Pipette tips have to be pushed off by the plunger's last 10 mm of travel. Design the piece that passes that push on; 3,000 a year.

Heights from the nozzle's end:

- The tip's top edge sits at 6 to 10, on a cone 5.75 mm thick at height 17.
- Above it come a stem of 8 mm up to 40, and a barrel growing from 9 to 10 mm up to 88.
- At 88 a flange begins that reaches 7 mm ahead of the axis. The ejector rests against its underside.
- A return spring, 13.8 inside and 15.6 outside, stands on a ledge at 68 and is 18 long with the ejector up.
- The plunger's crosshead reaches 11.8 ahead of the axis and comes down above the flange. It must meet the ejector at 105 and stops at 95. It pushes with 40 N.
- A cover lies 12 mm ahead of the axis.

The housing's opening at 66 to 68 is 13.6 mm across.

The push starts in front of the flange and must end evenly round the tip, so the piece is a sleeve with a finger.

The sleeve surrounds stem and barrel from height 13, at least 3 mm clear of a fitted tip. It tapers by 1° a side, from 13.2 mm outside at the top, so that a 73 mm core can be drawn. The bore follows the barrel, with 0.17 mm at the tightest place. At the bottom a lip, 1.5 mm thick with a 6.3 mm hole, clears the cone and meets the tip's edge.

A collar 16 mm wide covers the spring and rests under the flange. From it a finger, 8 x 2 mm, rises 17 mm to height 105, passing 0.8 mm in front of the flange. As a free-standing strut, thinned by its draft, it buckles near 80 N, twice the 40 N it carries.

PC-ABS is tough enough for repeated knocks. At 3,000 a year one moulding is cheaper than joining tube, collar and finger.

CAD program (CadQuery, mm):

```python
"""Single ejector. A sleeve round the stem, with a lip that meets the tip, a collar over the spring and a finger up to the yoke, which is the plunger's crosshead.

y is the height from the nozzle's end; the axis lies at x = 0, z = 12.5, and +z points ahead."""

import math
import cadquery as cq

WALL = 2
DRAFT = 0.6
PLUNGER_TRAVEL = 35
EJECT_TRAVEL = 10
MOUNT_Y = (31, 56)
MOUNT_SPACING = 34
PIPETTE_T, PIPETTE_Y = 2 * MOUNT_Y[0] - MOUNT_SPACING, (66, 276)
JACKET_T = 1.5
AXIS_Z = PIPETTE_T / 2 - JACKET_T
FLANGE_LEVEL = (88, 91)
SEAL_T = 2
KEEPER_Y = FLANGE_LEVEL[1] + SEAL_T + PLUNGER_TRAVEL
KEEPER_T = 2
YOKE_Y = KEEPER_Y + KEEPER_T
EJECTOR_Y, FINGER_Z, COLLAR_HALF, SPRING_Y, SPRING_L = 13, (20.3, 22.3), 8, PIPETTE_Y[0] + WALL, 18
COLLAR_Y = (SPRING_Y + SPRING_L, SPRING_Y + SPRING_L + WALL)
SLEEVE_D, SLEEVE_WALL, SLEEVE_TAPER, SLEEVE_LIP = 13.2, 1.1, 1, (6.3, 1.5)


def mid(span):
    return (span[0] + span[1]) / 2


def size(span):
    return abs(span[1] - span[0])


def turned(points):
    """Revolve a profile of (radius, height) points about the sleeve's axis."""
    return (
        cq.Workplane("XY", origin=(0, 0, AXIS_Z))
        .polyline(points)
        .close()
        .revolve(360, (0, 0), (0, 1))
    )


(under, over), bore, (lip_d, lip_t) = COLLAR_Y, SLEEVE_D - 2 * SLEEVE_WALL, SLEEVE_LIP
narrowing = 2 * (under - EJECTOR_Y) * math.tan(math.radians(SLEEVE_TAPER))

collar_z = (AXIS_Z - COLLAR_HALF, FINGER_Z[1])
collar = cq.Workplane("XY", origin=(0, mid(COLLAR_Y), mid(collar_z))).box(
    2 * COLLAR_HALF, size(COLLAR_Y), size(collar_z)
)

sleeve = (
    turned([
        (0, EJECTOR_Y),
        ((SLEEVE_D - narrowing) / 2, EJECTOR_Y),
        (SLEEVE_D / 2, under),
        (0, under),
    ])
    .edges("<Y")
    .fillet(SLEEVE_WALL)
)

passage = turned([
    (0, EJECTOR_Y),
    (lip_d / 2, EJECTOR_Y),
    (lip_d / 2, EJECTOR_Y + lip_t),
    ((bore - narrowing) / 2, EJECTOR_Y + lip_t),
    (bore / 2, over),
    (0, over),
])

finger = (
    cq.Workplane("ZX", origin=(0, over, mid(FINGER_Z)))
    .rect(size(FINGER_Z), 8)
    .extrude(YOKE_Y - PLUNGER_TRAVEL + EJECT_TRAVEL - over, taper=DRAFT)
)

result = collar.union(sleeve).cut(passage).union(finger)
```
